Four of these guide the carriage of a light actuator along an aluminium rail, so 2,000 are needed a year. Each runs in a groove 9.16 mm wide at the rail's face, which narrows at 90 degrees to 6.25 mm at a depth of 1.45 mm and is open to 1.8 mm and beyond. The wheel's axis is parallel to the rail's side face and 10.25 mm from it. Two bearings, 5 x 16 x 5 mm, carry the wheel, with a 1 mm shim between their inner rings. It takes up to 15 N along its axle from the payload and the drive belt, and 53 N at the rim if the carriage is held against its end stop. The carriage runs at 333 mm/s in dry, dusty workshops, and nobody will grease the track.

With no grease on an anodised track, I want a plastic that slides and rolls dry, so the wheel is acetal. Turning it from rod needs no mould, and both bearing seats and both flanks are cut in one chucking, which keeps the rim true to the bearings.

The flanks slope at 45 degrees to match the groove, and the rim is 23.89 mm across and 5.89 mm wide. On an axis 10.25 mm from the rail, the flanks press into the groove by 0.06 mm, which takes out the play. The flanks also carry the 15 N that acts along the axle.

Each seat is 15.93 mm, 0.07 mm tight on the bearing, because acetal gives more than metal. A 1 mm rib between the seats matches the shim and stops the wheel from walking off its bearings. The wheel is 10.23 mm wide, so the 11 mm bearing stack stands out at both faces and the clamped parts can't rub on the plastic.

The part in build123d (millimetres):

```python
"""Wheel."""

from build123d import *

WHEEL_D, WHEEL_W, WHEEL_CROWN = 23.89, 10.23, 5.89
WHEEL_SEAT, WHEEL_RIB_D = 15.93, 13.9  # 0.07 tight on 625 bearings; the rib between them holds the tyre
SHIM_T = 1
LEAD_IN = 0.3


def turned(profile):
    """A solid of revolution about Z from its (radius, z) corners."""
    with BuildPart() as part:
        with BuildSketch(Plane.XZ):
            Polygon(*profile, align=None)
        revolve(axis=Axis.Z)
    return part.part


def bearing_bore(seat, rib_d, rib_w, width):
    """Half of a bore with a seat at each end and a rib between them, from the middle outward."""
    return [(rib_d / 2, rib_w / 2), (seat / 2, rib_w / 2), (seat / 2, width / 2 - LEAD_IN), (seat / 2 + LEAD_IN, width / 2)]


def roller(half):
    return turned([*[(r, -z) for r, z in half], *reversed(half)])


side = (WHEEL_D - WHEEL_W + WHEEL_CROWN) / 2  # flanks at 45 degrees

result = roller([*bearing_bore(WHEEL_SEAT, WHEEL_RIB_D, SHIM_T, WHEEL_W), (side, WHEEL_W / 2), (WHEEL_D / 2, WHEEL_CROWN / 2)])
```
